Underside of a toy quadcopter, 100,000 a year. Floor is z = 0, nose toward −y; mm throughout. The upper frame meets it at z = 21.5, rising to 23.5 at four pods at (±51.6, ±51.6). Screws of 1.4 enter from below: at about (±22.4, −19.1) and (±25.1, 20.3) into 3.0 spigots 0.9 long, and at (0, −21.4) and (±15, 1) into the canopy. On the nose, between the front arms and ahead of y = −25.7, the canopy's edge meets it instead, at z = 16.9, falling to 15.3 at y = −40.

Each pod houses a 17.8 gear and, 10.5 inboard at 53° to x, a 4.4 pinion. Its cover seats at z = 14.7, screwed 13.5 outboard, into the upper frame's 2.8 peg, 4 long, and 16.9 inboard.

A 20 x 7 x 34 cell slides in from the tail under a roof at z = 15.4, stays put, and comes out by hand. Also seat a slide switch at y = −27.9, 3 mm lamps at (±7.6, −21.5), a forward 3 mm emitter at z = 13.8, and receivers at (±15, 6.5, 12.6), aimed 60° off the nose. A foot may take 10 N upward.

One ABS moulding can hold the cell, the gears and the small electrical parts, if every pocket opens upward or downward. The mould then parts along the rim and needs no slides.

The arms' sides are about 0.9 mm, their floors 1.2 mm and the belly 1.0 mm. The bay, which carries the cell, and the rims on which the gear covers bear are 1.2 mm.

The bay is 20.6 mm wide inside for the 20 mm cell, and flares at the tail so that the cell finds its way in. A tongue of 8 x 1.2 x 20 mm is cut free in the floor. Its 2.4 mm hook stands behind the cell, and a tab lets a finger pull it down with about 1.4 N. A ramp on the tail side lets the cell push it down on the way in.

Hollow 5.2 mm posts take the screws from below. At the arms they end in 3.08 mm recesses round the spigots, so the screws needn't stop the seam from sliding.

CAD program (CadQuery, mm):

```python
"""Lower frame."""

import math
import cadquery as cq

WALL, BELLY_WALL, BOX_WALL = 0.9, 1.0, 1.2
DRAFT, BORE_DRAFT, SLIP = 1.0, 0.6, 0.15
SCREW_MID = 5
PILOT_D, CLEAR_D, BOSS_D, WELL_D, POST_D = 1.1, 1.6, 3.2, 3.3, 5.2
LED_D = 3.0
LED_FLANGE_H = 1.0
LED_H = 5.2
LED_LEG = 0.5
ROTOR_PITCH = 103.2
POD_ANGLE = 53
ROTORS = {"front left": (1, -1, -1, -95), "front right": (-1, -1, 1, -41), "rear right": (-1, 1, -1, -136), "rear left": (1, 1, 1, -21)}
BODY_SEAM, POD_SEAM, SEAM_FROM, SEAM_TO = 21.5, 23.5, 26, 54
ARMS = {-1: [(10.5, -7, 7.7), (18.7, -15.3, 7.2), (29.7, -26.6, 6.4), (41.1, -37.9, 5.7)],
        1: [(10, 9, 8.3), (17.8, 14.3, 7.5), (26.8, 21.8, 6.5), (34.8, 29.9, 5.7), (41.6, 38.4, 5.5)]}
ARM_KEEL = {-1: (15.2, 0.075), 1: (16.6, 0.055)}
ARM_LIP, ARM_TUCK = 1.1, 0.33
SLOT_FIRST, SLOT_PITCH, SLOT_COUNT, SLOT_W, SLOT_SLANT = {-1: 19.5, 1: 21.5}, 4.2, 5, 1.0, 0.55
ARM_SCREW_AT = {-1: 17, 1: 19}  # along the arm
SPIGOT_H = 0.9
SPIGOT_PLAY = 0.08
POD_R = 11
POD_NECK_ANGLE = 48
CUP_R, CUP_LOBE_R, CUP_BLEND, CUP_Z = 10.35, 5.2, 10, 14.7
CUP_WALL, CUP_RIM_H, CUP_TAPER = 1.2, 3.8, 1.0  # at the rim on which the cover bears
LUG_OUT = 13.5
LUG_IN = -16.9
LUG_D = 4.7
LUG_IN_TOP = 20.4
PEG_D, PEG_H, PEG_GAP = 2.8, 4.0, 0.3
MODULE = 0.3
GEAR_TEETH = 58
PINION_TEETH = 12
CENTRES = MODULE * (GEAR_TEETH + PINION_TEETH) / 2
BELLY = [(-40.3, 5.5, -40, 5.1), (-30.6, 9, -30.6, 8.6), (-26, 10.7, -26, 10.3), (-18.6, 13.8, -18.6, 13.3), (-5, 19.3, -5, 14.4), (7, 21, 7, 14.5), (16, 20.3, 15, 14), (26, 17.5, 22, 13)]
BELLY_Z = 11.6
NOSE_LINE = [(-70, 9), (-45.3, 9), (-41.4, 15.1), (-40, 15.3), (-25.7, 16.9), (-25.2, BODY_SEAM)]  # y, z of the rim
PRONG = [(-37, 1.75, 5.6, 12), (-41, 1.25, 5.3, 10.8), (-45.1, 1.15, 4.3, 8.2)]  # y, inner and outer x, underside
BAY_W, BAY_FRONT, BAY_REAR, BAY_Z, BAY_R = 23, -17.3, 22, 6.4, 0.8
BAY_FLOOR = BAY_Z + BOX_WALL
MOUTH_L = 4.5
MOUTH_FLARE = 1.2
RAMP = 20
CATCH_W, CATCH_L, CATCH_H, CATCH_CREST, CATCH_TAB = 8, 20, 2.4, 1.0, 2
HOOD_W, HOOD_L, HOOD_Y, HOOD_Z = 11.4, 6.3, -27.9, 7
SENSOR_X, SENSOR_Y, SENSOR_Z, SENSOR_AIM = 15, 6.5, 12.6, 60  # the lens of a flank's receiver, and its angle from the nose
KEEL_W, KEEL_Z = 6, 10.6
EMITTER_Y, EMITTER_Z = -37.9, 13.8
LAMP_X, LAMP_Y, LAMP_Z, LAMP_POST_D = 7.6, -21.5, 17, 5.6
CELL_L = 34
CELL_Y = BAY_FRONT + BOX_WALL + 0.1 + CELL_L / 2
SWITCH_KNOB = 1.5
SWITCH_KNOB_H = 4.0
SWITCH_TRAVEL = 2.0
SWITCH_Z = BAY_Z + 0.3 + SWITCH_KNOB_H
RECEIVER_W = 5
RECEIVER_T = 2.8
RECEIVER_H = 7
RECEIVER_LIFT, LENS_R, LENS_Z = 0.5, 2, 5  # Vishay Minicast
CANOPY_SCREWS = [(0, -21.4), (15, 1), (-15, 1)]


def tan(degrees):
    return math.tan(math.radians(degrees))


def polar(r, degrees):
    return cq.Vector(r * math.cos(math.radians(degrees)), r * math.sin(math.radians(degrees)), 0)


def pod(side, end):
    """Where a pod stands: origin on the floor under the rotor shaft, x outward."""
    return cq.Location((side * ROTOR_PITCH / 2, end * ROTOR_PITCH / 2, 0), (0, 0, 1), end * (90 - side * (90 - POD_ANGLE)))


PODS = [pod(side, end) for side, end, _, _ in ROTORS.values()]


def group(shapes):
    """Several shapes on one stack."""
    return cq.Workplane("XY").add(list(shapes))


def at(x, y, shape):
    return shape.moved(cq.Location((x, y, 0)))


def both(half):
    """A closed outline from its half on +x, listed from front to rear."""
    return [*half, *((-x, y) for x, y in reversed(half) if x)]


def level(points, z):
    return cq.Wire.makePolygon([cq.Vector(p.x, p.y, z) for p in map(cq.Vector, points)], close=True)


def prism(points, z0=0, z1=45):
    return cq.Solid.extrudeLinear(level(points, z0), [], cq.Vector(0, 0, z1 - z0))


def across(points, reach=120):
    """A side view (y, z) drawn out along x."""
    return cq.Workplane("YZ", origin=(-reach, 0, 0)).polyline(points).close().extrude(2 * reach).val()


def turned(*points):
    """A solid about z from its profile (r, z)."""
    return cq.Workplane("XZ").polyline(points).close().revolve(360, (0, 0, 0), (0, 1, 0)).val()


def post(d, z0, z1, draft=DRAFT):
    """A round post or hole, d across at z0, that widens toward z1."""
    return turned((0, z0), (d / 2, z0), (d / 2 + abs(z1 - z0) * tan(draft), z1), (0, z1))


def seat_hole(z0, z1, d, draft=0.0):
    """A cored hole from z0 to z1, d across at half its depth, with a lead-in at z0."""
    lead, taper = math.copysign(0.3, z1 - z0), (abs(z1 - z0) - 0.3) / 2 * tan(draft)
    return turned((0, z0), (d / 2 + 0.2, z0), (d / 2 + taper, z0 + lead), (d / 2 - taper, z1), (0, z1))


def pilot(z0, z1):
    """The hole in which a tapping screw forms its thread."""
    return seat_hole(z0, z1, PILOT_D, BORE_DRAFT)


def slab(x, y, w, l, z0, z1, draft=DRAFT):
    """A block, w by l at z0, that widens toward z1."""
    corners = lambda more: [(x + i * (w / 2 + more), y + j * (l / 2 + more)) for i, j in ((-1, -1), (1, -1), (1, 1), (-1, 1))]
    return cq.Solid.makeLoft([level(corners(0), z0), level(corners(abs(z1 - z0) * tan(draft)), z1)], True)


def box_of(x, y, w, l, z0, z1, r, draft=DRAFT):
    """A slab whose upright edges are rounded."""
    block = slab(x, y, w, l, z0, z1, draft)
    return block.fillet(r, [edge for edge in block.Edges() if edge.BoundingBox().zlen > 0.1])


def pair(shape):
    return [shape, shape.mirror("YZ")]


def under_seam():
    """All that lies below the seam of the frames."""
    below = turned((0, -20), (160, -20), (160, POD_SEAM), (SEAM_TO, POD_SEAM), (SEAM_FROM, BODY_SEAM), (0, BODY_SEAM))
    return below.rotate(cq.Vector(0, 0, 0), cq.Vector(0, 0, 1), 90)


def arm_line(end):
    """An arm's centre line; the height of its points is the arm's half width."""
    return cq.Edge.makeSpline([cq.Vector(*row) for row in ARMS[end]])


def on_arm(end, along, out=0.0):
    """A point in plan so far along the left arm and to its side, and the arm's half width there."""
    line = arm_line(end)
    p, way = line.positionAt(along / line.Length()), line.tangentAt(along / line.Length())
    return cq.Vector(p.x, p.y, 0) + cq.Vector(-way.y, way.x, 0).normalized() * out, p.z


def sloping(height):
    """The height of a plane that rises outward along the diagonal."""
    return lambda p: height[0] + height[1] * (p.x + abs(p.y)) / math.sqrt(2)


def limb_outline(end, half, radius, height):
    """Round a left arm and its pod; half gives the half width from that at the seam, height the z of a point."""
    lift = lambda p: cq.Vector(p.x, p.y, height(p))
    rim = lambda angle: lift(cq.Vector((pod(1, end) * cq.Location(polar(radius, angle))).toTuple()[0]))
    length, sides = arm_line(end).Length(), []
    for hand in (1, -1):
        stations = [length * k / 4 for k in range(5)]
        points = [lift(on_arm(end, s, hand * half(on_arm(end, s)[1]))[0]) for s in stations]
        neck = hand * (180 - POD_NECK_ANGLE)
        ways = [(points[1] - points[0]).normalized(), (rim(neck - hand) - rim(neck + hand)).normalized()]
        sides.append(cq.Edge.makeSpline([*points, rim(neck)], tangents=ways, parameters=[*stations, length + 10], scale=False))
    return cq.Wire.assembleEdges([
        sides[0],
        cq.Edge.makeThreePointArc(sides[0].endPoint(), rim(0), sides[1].endPoint()),
        sides[1],
        cq.Edge.makeLine(sides[1].startPoint(), sides[0].startPoint())])


def lower_limb(end, inset=0.0):
    """The bottom of a left arm and the flange of its gear cup; it reaches past the seam."""
    seam = lambda p: BODY_SEAM + (POD_SEAM - BODY_SEAM) * min(max(p.Length - SEAM_FROM, 0) / (SEAM_TO - SEAM_FROM), 1)
    high = POD_SEAM + 1 + inset
    return cq.Solid.makeLoft([
        limb_outline(end, lambda w: w - inset + 0.05, POD_R - inset + 0.05, lambda p: high),
        limb_outline(end, lambda w: w - inset - 0.03, POD_R - inset - 0.03, lambda p: seam(p) - ARM_LIP + 0.3 * inset),
        limb_outline(end, lambda w: w * (1 - ARM_TUCK) - 0.7 * inset, POD_R - 1.4 - inset, lambda p: sloping(ARM_KEEL[end])(p) + 1.3 * inset)], True)


def slanted(end, hand, s0, s1, inner, outer, slant, steps=1):
    """An outline on one flank of a left arm, between two distances along it; inner and outer give its edges from the half width."""
    def edge(offset):
        stations = [s0 + (s1 - s0) * k / steps for k in range(steps + 1)]
        widths = [offset(on_arm(end, s)[1]) for s in stations]
        return [on_arm(end, s - slant * (w - 3.5), hand * w)[0] for s, w in zip(stations, widths)]
    return edge(inner) + edge(outer)[::-1]


def arm_slots(inner, outer, slant, low, high):
    """A row of slots on each flank of all four arms."""
    width = SLOT_W * math.hypot(1, slant)
    starts = [(end, SLOT_FIRST[end] + k * SLOT_PITCH - width / 2) for end in ARMS for k in range(SLOT_COUNT)]
    return [slot for end, s in starts for hand in (1, -1) for slot in pair(prism(slanted(end, hand, s, s + width, inner, outer, slant), low, high))]


def lower_slots():
    return arm_slots(lambda w: w * (1 - ARM_TUCK) - 1, lambda w: w - 1.2, -SLOT_SLANT, CUP_Z, POD_SEAM)


def arm_screws():
    return [(side * p.x, p.y) for side, end, _, _ in ROTORS.values() for p in [on_arm(end, ARM_SCREW_AT[end])[0]]]


def at_sensor(shape):
    """A shape drawn about the left lens, with x along its aim, in its place on both flanks."""
    return pair(shape.moved(cq.Location((SENSOR_X, SENSOR_Y, 0), (0, 0, 1), SENSOR_AIM - 90)))


def cup_outline(inset=0.0):
    """Two lobes, round the gear and the pinion, with a blend between them."""
    big, small, motor = CUP_R + CUP_BLEND, CUP_LOBE_R + CUP_BLEND, cq.Vector(-CENTRES, 0, 0)
    blend = polar(big, 180 - math.degrees(math.acos((big ** 2 + CENTRES ** 2 - small ** 2) / (2 * big * CENTRES))))
    toward = lambda p: blend + (p - blend).normalized() * (CUP_BLEND + inset)
    flank = [toward(cq.Vector(0, 0, 0)), toward(motor * 0.5), toward(motor)]
    other = [cq.Vector(p.x, -p.y, 0) for p in reversed(flank)]
    arcs = [(other[2], cq.Vector(CUP_R - inset, 0, 0), flank[0]), flank,
            (flank[2], cq.Vector(-CENTRES - CUP_LOBE_R + inset, 0, 0), other[0]), other]
    return cq.Wire.assembleEdges([cq.Edge.makeThreePointArc(*arc) for arc in arcs])


def cup(*levels):
    """The gear cup through these levels, each an inset and a height."""
    return cq.Solid.makeLoft([cup_outline(inset - (z - CUP_Z) * tan(DRAFT)).moved(cq.Location((0, 0, z))) for inset, z in levels], True)


def cup_room():
    """Above its rim the cup has the common wall."""
    rim = CUP_Z + CUP_RIM_H
    return cup((CUP_WALL + 0.03, CUP_Z - 1), (CUP_WALL - 0.03, rim), (WALL + 0.05, rim + CUP_TAPER), (WALL - 0.03, POD_SEAM + 1))


def belly(inset=0.0):
    """The tub under the deck; it reaches past the seam."""
    def outline(z):
        t = (z - BELLY_Z) / (BODY_SEAM - BELLY_Z)
        half = [(x0 + (x1 - x0) * t - inset * math.hypot(1.05, (x1 - x0) / (BODY_SEAM - BELLY_Z)), y0 + (y1 - y0) * t) for y1, x1, y0, x0 in BELLY]
        half[0], half[-1] = (half[0][0], half[0][1] + inset), (half[-1][0], half[-1][1] - 1.1 * inset)
        return level(both(half), z)
    return cq.Solid.makeLoft([outline(BELLY_Z + inset), outline(BODY_SEAM + 0.5 + 4 * inset)], True)


def under_rim():
    """All that lies below the lower frame's rim, which drops toward the nose."""
    nose = across([*NOSE_LINE, (NOSE_LINE[-1][0] + 0.5, 25.5), (NOSE_LINE[0][0], 25.5)])
    return under_seam().cut(nose.intersect(slab(0, -40, 25, 50, 5, 26, 3)))


def bay(inset=0.0):
    """The battery bay from outside, or the channel inside it, which runs out at the tail; its mouth is flared."""
    def outline(z):
        more = (z - BAY_Z) * tan(DRAFT) - inset
        x, rear = BAY_W / 2 + more, BAY_REAR + (11 if inset else more - 0.1)
        mouth = [(x, BAY_REAR - MOUTH_L), (x + MOUTH_FLARE, BAY_REAR + more - 0.1 + inset)]
        if inset:
            mouth.append((x + MOUTH_FLARE, rear))
        return level(both([(x, BAY_FRONT - more), *mouth]), z)
    box = cq.Solid.makeLoft([outline(BAY_Z + inset), outline(POD_SEAM + 1 if inset else BELLY_Z + WALL / 2)], True)
    return box if inset else box.fillet(BAY_R, [edge for edge in box.Edges() if edge.BoundingBox().zlen > 1 and edge.Center().y < 0])


def chin(inset=0.0):
    """The hood round the switch, and the keel under the emitter."""
    top, front, rear = BELLY_Z + WALL / 2 + 1.5 * inset, BELLY[0][2] + 0.1 + 0.75 * inset, HOOD_Y - HOOD_L / 2 + 2
    if inset:
        hood = slab(0, HOOD_Y, HOOD_W - 2 * inset, HOOD_L - 2 * inset, SWITCH_Z - BOX_WALL + inset, top, 2)
    else:
        hood = box_of(0, HOOD_Y, HOOD_W, HOOD_L, HOOD_Z, top, BAY_R, 2)
    return [hood, slab(0, (front + rear - 2.5 * inset) / 2, KEEL_W - 1.5 * inset, rear - 2.5 * inset - front, KEEL_Z + inset, top + 0.1)]


def knob_recess():
    """The knob stands in a recess of the hood."""
    return [slab(0, HOOD_Y, HOOD_W - 2 * BOX_WALL, HOOD_L - 2 * BOX_WALL, SWITCH_Z - BOX_WALL, HOOD_Z - 1),
            slab(0, HOOD_Y, SWITCH_KNOB + SWITCH_TRAVEL + 0.8, SWITCH_KNOB + 0.6, SWITCH_Z + 0.5, HOOD_Z - 1)]


def sensor_shelves():
    """Beside the bay a shelf carries each flank's receiver, whose lens stands free under the arms."""
    low = SENSOR_Z + LENS_Z - RECEIVER_LIFT - RECEIVER_H - BOX_WALL
    return pair(slab(BAY_W / 2 + 1.1, SENSOR_Y + 0.9, 3.2, RECEIVER_W + 2.6, low, BELLY_Z + WALL / 2))


def sensor_pockets():
    """Room for each receiver and for its lens, open upward."""
    low = SENSOR_Z + LENS_Z - RECEIVER_LIFT - RECEIVER_H
    body = slab(-RECEIVER_T / 2, 0, RECEIVER_T + SLIP, RECEIVER_W + SLIP, low, BODY_SEAM - 3)
    return at_sensor(body.fuse(slab(LENS_R / 2 - 0.1, 0, LENS_R + 0.4, 2 * LENS_R + SLIP, low, BODY_SEAM - 3)))


def lower_room():
    """The hollow in the belly, the bay, the chin and the arms."""
    room = group([belly(BELLY_WALL), bay(BOX_WALL), *chin(BOX_WALL)]).combine()
    for end in ARMS:
        room = room.union(group(pair(lower_limb(end, WALL))))
    return room


def prong():
    sections = [cq.Wire.makePolygon([cq.Vector(x0 + 0.1, y, z), cq.Vector(x1 - 0.15, y, z), cq.Vector(x1 + 0.15, y, z + 9), cq.Vector(x0 - 0.05, y, z + 9)], close=True)
                for y, x0, x1, z in PRONG]
    return cq.Solid.makeLoft(sections, True)


def pod_cup():
    return (
        group([cup((0, CUP_Z), (0, POD_SEAM - ARM_LIP + 0.3))])
        .union(group([at(LUG_OUT, 0, post(LUG_D - 0.2, CUP_Z, POD_SEAM + 0.5))]))
        .union(group([slab(CUP_R + 0.6, 0, 2, 1.6, CUP_Z, POD_SEAM + 0.5)]))
        .union(group([at(LUG_IN, 0, post(LUG_D - 0.5, CUP_Z, LUG_IN_TOP))]))
        .val()
    )


def lug_holes():
    """The outer screw passes its lug into the upper frame's peg, and clamps cover and both frames; the inner one threads into its lug."""
    floor = POD_SEAM - PEG_H - PEG_GAP
    outer = [seat_hole(POD_SEAM, floor, PEG_D + SLIP - 0.05, DRAFT), seat_hole(CUP_Z, floor, CLEAR_D + 0.1, DRAFT)]
    return [*(at(LUG_OUT, 0, hole) for hole in outer), at(LUG_IN, 0, pilot(CUP_Z, CUP_Z + SCREW_MID - 0.2))]


def screw_posts():
    """Place, foot and the height of the face that the boss stands on, of the hollow posts that screws enter from below: in the arms, then under the canopy's bosses."""
    in_arms = [(x, y, sloping(ARM_KEEL[math.copysign(1, y)])(cq.Vector(abs(x), y, 0)) - 0.5, BODY_SEAM - SPIGOT_H) for x, y in arm_screws()]
    return in_arms + [(x, y, BELLY_Z + 0.3, BODY_SEAM) for x, y in CANOPY_SCREWS]


def screw_well(seat):
    return post(WELL_D, seat - WALL, BELLY_Z - 2, BORE_DRAFT)


def lamp_seats():
    return [(side * LAMP_X, LAMP_Y) for side in (1, -1)]


def emitter_seat():
    """A cradle in the nose wall, open upward."""
    return (
        cq.Workplane("XZ", origin=(0, EMITTER_Y - 0.5, EMITTER_Z + 2))
        .slot2D(4 + LED_D + SLIP, LED_D + SLIP, 90)
        .extrude(LED_H + 0.7)
        .val()
    )


def make_lower_frame():
    frame = group([belly(), bay(), *chin(), *pair(prong()), *sensor_shelves()]).combine()
    for end in ARMS:
        frame = frame.union(group(pair(lower_limb(end))))
    gear_cup, cup_cuts = pod_cup(), [cup_room(), *lug_holes()]
    frame = (
        frame.union(group(gear_cup.moved(place) for place in PODS))
        .cut(lower_room())
        .cut(group(shape.moved(place) for place in PODS for shape in cup_cuts))
        .cut(group(lower_slots()))
        .intersect(group([under_rim()]))
    )

    # screw posts, and seats for the spigots, the lamps, the emitter, the receivers and the switch's knob
    posts = [at(x, y, post(POST_D, BODY_SEAM, z, BORE_DRAFT)) for x, y, z, _ in screw_posts()]
    lamp_posts = [at(x, y, post(LAMP_POST_D, LAMP_Z - LED_FLANGE_H, BELLY_Z + WALL / 2)) for x, y in lamp_seats()]
    frame = frame.union(group(posts[:4] + [p.intersect(belly(WALL / 3)) for p in posts[4:]] + lamp_posts))
    frame = frame.union(group([slab(0, EMITTER_Y + WALL / 2 + 0.05, KEEL_W - WALL, WALL, EMITTER_Z - LED_LEG / 2, KEEL_Z + WALL / 2)]))
    frame = frame.cut(group([
        *(at(x, y, hole) for x, y, _, seat in screw_posts() for hole in (screw_well(seat), post(CLEAR_D, seat - 2, seat, 0))),
        *(at(x, y, seat_hole(BODY_SEAM, BODY_SEAM - SPIGOT_H, BOSS_D - 0.2 + SPIGOT_PLAY)) for x, y in arm_screws()),
        *(at(x, y, seat_hole(LAMP_Z - LED_FLANGE_H, BELLY_Z - 1, LED_D + 0.16, DRAFT)) for x, y in lamp_seats()),
        emitter_seat(), *sensor_pockets(), *knob_recess()]))

    # a sprung tongue, whose square hook stands behind the cell until a finger pulls its tab down
    hook, crest = CELL_Y + CELL_L / 2 + 0.2, BAY_FLOOR + CATCH_H
    toe = hook + CATCH_CREST + CATCH_H / tan(RAMP)
    slits = (
        cq.Workplane("XY", origin=(0, hook, BAY_Z))
        .rarray(CATCH_W + SLOT_W, 1, 2, 1)
        .slot2D(2 * CATCH_L, SLOT_W, 90)
        .extrude(BOX_WALL)
    )
    tongue = across([(hook, BAY_Z), (toe + CATCH_TAB, BAY_Z), (toe + CATCH_TAB, BAY_FLOOR), (toe, BAY_FLOOR), (hook + CATCH_CREST, crest), (hook, crest)], CATCH_W / 2)
    return frame.cut(slits).union(group([tongue]))


result = make_lower_frame()
```
